Customers screw a clevis onto the rod of an air cylinder and need a nut to lock it at the length they set.

- Rod thread: M12x1.25, 21 mm usable. The clevis needs at least 12 mm of it.
- The load reverses on each stroke: 1,257 N push, 1,056 N pull, with peaks up to 3.4 kN at the stops.
- The nut bears on the clevis's flat end and may be put on either way round.
- It must stay inside a 22 mm circle and take an ordinary open spanner.
- Dry indoor machines.
- Quantity: 30,000 a year, at low cost.

A lock nut should be thin here, because it shares its thread with the clevis. At 7 mm it leaves 14 of the 21 mm, and still has about 4.6 mm of full thread between its two countersinks, which run down to the thread's 10.65 mm minor diameter. That is almost four turns.

The hexagon is 17 mm across flats, which leaves 2.5 mm of wall outside the thread. Its corners are trimmed to 19.2 mm. Both faces are chamfered alike at 30 degrees, so it has no wrong way round. Each face bears from 13 to 16.4 mm diameter, an area of 78 mm². Tightened to 20 N m, the nut presses on the clevis with roughly 8 to 11 kN, well above the 3.4 kN peak, so the reversing load doesn't part them. Both together are at most 14.4 kN, or 185 MPa on the face, and mild steel under a nut bears at least 260 MPa.

Cold forming C10C steel and then tapping it is the cheap way to make a plain hexagon in these numbers. Blackening and oil are enough protection in a dry place.

The model, in CadQuery:

```python
"""Rod nut."""

import math
import cadquery as cq

ROD_THREAD_D = 12  # M12x1.25
ROD_NUT_FLATS = 17
ROD_NUT_CORNERS = 19.2
ROD_NUT_T = 7
ROD_NUT_FACE_D = 16.4
ROD_NUT_MOUTH = 13
NUT_SLOPE = math.tan(math.radians(30))


face, corner = ROD_NUT_FACE_D / 2, ROD_NUT_CORNERS / 2
drop = (corner - face) * NUT_SLOPE
bore, mouth = ROD_THREAD_D / 2, ROD_NUT_MOUTH / 2
chamfer = mouth - bore

# The turned shape: sloped corners outside, chamfered bore inside
turned = (
    cq.Workplane("XZ")
    .polyline([
        (mouth, 0),
        (face, 0),
        (corner, drop),
        (corner, ROD_NUT_T - drop),
        (face, ROD_NUT_T),
        (mouth, ROD_NUT_T),
        (bore, ROD_NUT_T - chamfer),
        (bore, chamfer),
    ])
    .close()
    .revolve(360, (0, 0, 0), (0, 1, 0))
)

nut = (
    cq.Workplane("XY")
    .polygon(6, ROD_NUT_FLATS / math.cos(math.radians(30)))
    .extrude(ROD_NUT_T)
    .intersect(turned)
)

result = nut
```
